Design the open trough from which a multichannel pipette draws reagent: 75 ml with 3 mm of freeboard, and at most 2 ml left at 2 mm deep. Twelve tips at 9 mm pitch, 99 mm between the outer centres and 1 mm across at the end, reach the bottom together with 5 mm to spare at each end; they are 50 mm long and must show 15 mm above the edge. It stands on a flat bench within 160 x 70 mm, weighs under 30 g, and stacks in twelves no taller than 140 mm without sticking. Hands squeeze its long sides with 5 N, at worst 50 N, and a leaning user puts 50 N on the bottom. Steam at 121 °C, ethanol and bleach are routine. We need 100,000 a year from tools that open in one straight line.

Repeated steam points to polypropylene, and one injection moulding leaves no joint in the liquid. Sides at 19° give room for about 95 ml to the brim. Below a crease, 42° slopes run to a level valley 112 mm long and 30 mm deep, which leaves 1.0 ml at 2 mm.

The basin hangs from a rim, 2.6 mm wide at the ends and 3.4 mm along the sides, inside a skirt flared at 16°, 1.3 mm clear of the bench. The flare and a 1.2 mm wall, 2 mm at the grip, let the troughs nest. Webs under the rim stop them at 8 mm pitch, before the grips wedge at 7.3 mm, so twelve stand 120.5 mm high. A flange stiffens the foot and makes the base 151 x 67.6 mm.

Every face has draft, and the tool parts under the flange. The hollow that permits nesting also leaves the skirt flexible, and the 50 N squeeze sets its thickness: as a long cantilever plate pressed at half height, a 1.2 mm skirt sees 6 x 0.37 x 50 / 1.2² = 77 MPa at the rim, where polypropylene yields near 33 MPa, so it would stay bent. The middle 60 mm of each long side is therefore 2 mm thick from the rim to 2.5 mm above the bench, which brings the skirt to 28 MPa. Alone, the 1.5 mm rim would pass the same moment on at 49 MPa, into the 1.2 mm basin wall at 77 MPa, so eleven webs tie each grip to the basin, 0.6 mm thick, 8 mm deep and 6 mm apart. They carry the moment at 18.5 x 6 / (0.6 x 8² / 6) = 17 MPa, and below them the basin wall sees 6 x (50 x 8.25 / 60) / 1.2² = 29 MPa if they spread the squeeze over their 60 mm; a polypropylene prototype squeezed with 50 N must still show that they do. The 2 mm grips also set the lean: at 11° they would wedge at 10.5 mm pitch. The wider rim along the sides leaves the tool a 1 mm groove between grip and basin. The trough weighs about 29.4 g, close under the limit of 30 g.

The part in build123d (millimetres):

```python
"""Body."""

from math import cos, radians, tan
from build123d import *

HEIGHT = 32.5
WALL = 1.2
RIM_LENGTH, RIM_WIDTH, RIM_CORNER = 130, 46.6, 1.5
RIM_BAND, SIDE_BAND = 2.6, 3.4  # at the ends; along the sides, with room for the grips
RIM_EDGE = 0.8
RIM_THICKNESS = 1.5
SKIRT_LEAN = 16  # lets the thick grips nest at the stack pitch
FLANGE_REACH = 10.5  # beyond the rim, all round
FLANGE_THICKNESS = 1.0
FLANGE_DRAFT = 3
FLANGE_EDGE = 0.3
FLANGE_BLEND = 1.2
FOOT_BLEND = 1.5  # under the flange
SIDE_LEAN, END_LEAN, FLOOR_SLOPE = 19, 10, 42
CREASE_DEPTH = 19
CREASE_RADIUS = 1.5
BASIN_CORNER = 1.0
VALLEY_RADIUS = 3  # the valley takes 8 or 12 pipette tips at the microplate pitch of 9
GROOVE_RADIUS = 0.4  # under the rim
STACK_PITCH = 8  # lugs under the rim stand on the rim below before the nested walls wedge
LUG_COUNT, LUG_SPACING = 2, 100  # on each long side, near the corners and clear of the grip
LUG_THICKNESS, LUG_DRAFT, LUG_ROOT = 0.6, 0.5, 0.25
GRIP_LENGTH, GRIP_DEPTH, GRIP_WALL = 59.6, 30, 2  # mid-side, where a 50 N squeeze would bend a 1.2 wall for good
WEB_COUNT, WEB_SPACING = 11, 6  # across each grip, shaped like the lugs; the outer two cover the grip's ends
MOUTH_X, MOUTH_Y = RIM_LENGTH / 2 - RIM_BAND, RIM_WIDTH / 2 - SIDE_BAND
CREASE_Y = MOUTH_Y - CREASE_DEPTH * tan(radians(SIDE_LEAN))
CREASE_Z = HEIGHT - CREASE_DEPTH
VEE_Z = CREASE_Z - CREASE_Y * tan(radians(FLOOR_SLOPE))


def level(shape, z):
    """The edges that lie flat at height z."""
    return shape.edges().filter_by(lambda e: abs(e.bounding_box().min.Z - z) + e.bounding_box().size.Z < 1e-3)


def basin(grow=0):
    """The room for the reagent; grown by a wall, the basin's underside."""
    with BuildPart() as room:
        with BuildSketch(Plane.YZ) as section:
            Polygon((0, VEE_Z), (CREASE_Y, CREASE_Z), (MOUTH_Y, HEIGHT), (-MOUTH_Y, HEIGHT), (-CREASE_Y, CREASE_Z), align=None)
            creases = section.vertices().group_by(Axis.Y)[1]
            fillet(creases, CREASE_RADIUS)
            fillet(section.vertices().sort_by(Axis.Y)[0], VALLEY_RADIUS)
            if grow:
                offset(amount=grow, kind=Kind.INTERSECTION)
        extrude(amount=RIM_LENGTH / 2, both=True)
        end = Plane.YZ.rotated((0, END_LEAN, 0))
        end.origin = (MOUTH_X, 0, HEIGHT)
        split(bisect_by=end.offset(grow), keep=Keep.BOTTOM)
        split(bisect_by=Plane.YZ)
        mirror(about=Plane.YZ)
        ends = room.faces().sort_by(Axis.X)
        fillet(ends[0].edges() + ends[-1].edges() - level(room, HEIGHT + grow), BASIN_CORNER + grow)
    return room.part


def grips():
    """The added thickness inside both long sides, joined above the rim to cut as one."""
    top = RIM_WIDTH / 2 - GRIP_WALL / cos(radians(SKIRT_LEAN))
    foot = top + HEIGHT * tan(radians(SKIRT_LEAN))
    with BuildPart() as pads:
        with BuildSketch(Plane.XY.offset(HEIGHT - GRIP_DEPTH)):
            Rectangle(GRIP_LENGTH, RIM_WIDTH + 2 * FLANGE_REACH)
        extrude(amount=HEIGHT, taper=-LUG_DRAFT)
        with BuildSketch(Plane.YZ):
            Polygon((-foot, 0), (foot, 0), (top, HEIGHT), (-top, HEIGHT), align=None)
        extrude(amount=RIM_LENGTH / 2, both=True, mode=Mode.SUBTRACT)
    return pads.part


def flanks(room):
    """The sides of the lugs and webs."""
    return room.faces().filter_by(lambda f: f.bounding_box().size.X < LUG_THICKNESS and f.bounding_box().size.Z < STACK_PITCH and f.area > STACK_PITCH)


def hollow():
    """The open room between skirt and basin."""
    inset = WALL / cos(radians(SKIRT_LEAN))
    underside, pads = basin(WALL), grips()
    with BuildPart() as room:
        with BuildSketch(Plane.XY.offset(HEIGHT)):
            RectangleRounded(RIM_LENGTH - 2 * inset, RIM_WIDTH - 2 * inset, RIM_CORNER - inset)
        extrude(amount=-HEIGHT, taper=-SKIRT_LEAN)
        split(bisect_by=Plane.XY.offset(HEIGHT - RIM_THICKNESS), keep=Keep.BOTTOM)
        add(underside, mode=Mode.SUBTRACT)
        add(pads, mode=Mode.SUBTRACT)
        # Stacking lugs, and the webs across the grips
        with BuildSketch(Plane.XY.offset(HEIGHT - STACK_PITCH)):
            with GridLocations(LUG_SPACING, 0, LUG_COUNT, 1):
                Rectangle(LUG_THICKNESS, RIM_WIDTH + 2 * FLANGE_REACH)
            with GridLocations(WEB_SPACING, 0, WEB_COUNT, 1):
                Rectangle(LUG_THICKNESS, RIM_WIDTH + 2 * FLANGE_REACH)
        extrude(amount=STACK_PITCH, taper=-LUG_DRAFT, mode=Mode.SUBTRACT)
        fillet(level(room, HEIGHT - RIM_THICKNESS) - flanks(room).edges(), GROOVE_RADIUS)
        fillet(flanks(room).edges() - level(room, HEIGHT - STACK_PITCH), LUG_ROOT)
    return room.part


inside, underside = basin(), hollow()
with BuildPart() as body:
    # Skirt
    with BuildSketch(Plane.XY.offset(HEIGHT)):
        RectangleRounded(RIM_LENGTH, RIM_WIDTH, RIM_CORNER)
    extrude(amount=-HEIGHT, taper=-SKIRT_LEAN)
    # Foot flange
    with BuildSketch():
        RectangleRounded(RIM_LENGTH + 2 * FLANGE_REACH, RIM_WIDTH + 2 * FLANGE_REACH, RIM_CORNER + FLANGE_REACH)
    extrude(amount=FLANGE_THICKNESS, taper=FLANGE_DRAFT)
    ledge = body.faces().filter_by(Plane.XY).sort_by(Axis.Z)[1]
    fillet(ledge.inner_wires()[0].edges(), FLANGE_BLEND)
    fillet(ledge.outer_wire().edges(), FLANGE_EDGE)
    # Basin and rim
    add(inside, mode=Mode.SUBTRACT)
    fillet(level(body, HEIGHT), RIM_EDGE)
    # Cored out from below
    add(underside, mode=Mode.SUBTRACT)
    foot = body.faces().sort_by(Axis.Z)[0]
    fillet(foot.inner_wires()[0].edges(), FOOT_BLEND)

result = body.part
```
